A tracked robot pushes rubble with a front blade that swings on two arms. Each arm is held between two lugs on the hull's nose; this is one lug. All positions are from the pin's axis.

- Pin: 30 mm, through the lug; the arm beside it is 25 mm thick and swings 40 degrees.
- Nose: steel plate, its vertical front face 40 mm behind the axis. The flat ends 39 mm above the axis; below that the plate bends back with an outer radius of 40 mm.
- Ground: 180 mm below the axis.
- Load: 25 kN on one corner of the blade puts up to 24 kN on a lug, about 23 of it rearward and 7 upward.
- Grit, water and knocks.
- 160 a year.

The load is mostly rearward, so the lug should bear on the nose right behind the pin. There the nose is already curving away. I therefore cut the lug's rear edge to follow the 40 mm bend down to its lowest point, and carry it up the flat to 150 mm above the axis. The long edge gives the weld length for the upward pull.

It is laser-cut from 15 mm S355, with no folding and no tooling. The hole is 30.3 mm, an easy fit for the pin. Bearing pressure is 24,000 / (30 x 15) = 53 MPa. The eye has a radius of 34 mm, which leaves 18.8 mm of steel on each side of the hole: 24,000 / (2 x 18.8 x 15) = 43 MPa. That is low for S355 and leaves room for blows. The sloping top meets the front edge in a 30 mm radius.

The model, in FreeCAD:

```python
"""Nose lug. y runs to the rear and z up from the ground; the pin's axis is at y = -905, z = 180."""

import math
import FreeCAD as App
import Part
from FreeCAD import Vector

PLATE = 15
BELLY_Z = 225
BELLY_FRONT = -700
DECK_Z = 620
NOSE_Y, NOSE_BEND = -865, 25
NOSE_LINE = [(-680, DECK_Z), (-750, DECK_Z, NOSE_BEND), (NOSE_Y, 505, NOSE_BEND), (NOSE_Y, 160, NOSE_BEND), (BELLY_FRONT, BELLY_Z)]
BLADE_PIVOT = (-905, 180)
BLADE_PIN_D = 30


def along(start, length, angle):
    """The point so far from start, at that angle from the first axis."""
    return (start[0] + length * math.cos(math.radians(angle)), start[1] + length * math.sin(math.radians(angle)))


def bearing_to(a, b):
    return math.degrees(math.atan2(b[1] - a[1], b[0] - a[0]))


def at(point):
    """The point (y, z) on the plate's low x side."""
    return Vector(-PLATE / 2, point[0], point[1])


def rounded(before, corner, after, r):
    """Start, middle and end of the arc that rounds a corner."""
    p = at(corner)
    a, b = (at(before) - p).normalize(), (at(after) - p).normalize()
    half = a.getAngle(b) / 2
    reach = r / math.tan(half)
    return p + a * reach, p + (a + b).normalize() * (r / math.sin(half) - r), p + b * reach


def ear(before, centre, r, after):
    """Start, middle and end of the arc anticlockwise round a pin at radius r, tangent to the lines from before and to after."""
    first = bearing_to(centre, before) + math.degrees(math.acos(r / math.dist(centre, before)))
    sweep = (bearing_to(centre, after) - math.degrees(math.acos(r / math.dist(centre, after))) - first) % 360
    return [at(along(centre, r, first + sweep * f)) for f in (0, 0.5, 1)]


bend, r = NOSE_BEND + PLATE, 34
chin = NOSE_LINE[3][1] + bend / math.tan(math.radians(90 - bearing_to(*NOSE_LINE[3:])) / 2) - bend

before = (BLADE_PIVOT[0] - r, 255)
after = (NOSE_Y + bend, chin - 12)
top = (NOSE_Y, 330)

shoulder = rounded(top, before, BLADE_PIVOT[:0] + (BLADE_PIVOT[0] - r, BLADE_PIVOT[1]), 30)
nose = ear(before, BLADE_PIVOT, r, after)
seat = rounded((NOSE_Y + bend, chin), (NOSE_Y, chin), top, bend)

outline = Part.Wire([
    Part.Arc(*shoulder).toShape(),
    Part.LineSegment(shoulder[2], nose[0]).toShape(),
    Part.Arc(*nose).toShape(),
    Part.LineSegment(nose[2], at(after)).toShape(),
    Part.LineSegment(at(after), seat[0]).toShape(),
    Part.Arc(*seat).toShape(),
    Part.LineSegment(seat[2], at(top)).toShape(),
    Part.LineSegment(at(top), shoulder[0]).toShape(),
])
plate = Part.Face(outline).extrude(Vector(PLATE, 0, 0))
bore = Part.makeCylinder((BLADE_PIN_D + 0.3) / 2, PLATE, at(BLADE_PIVOT), Vector(1, 0, 0))

result = plate.cut(bore)
Part.show(result)
```
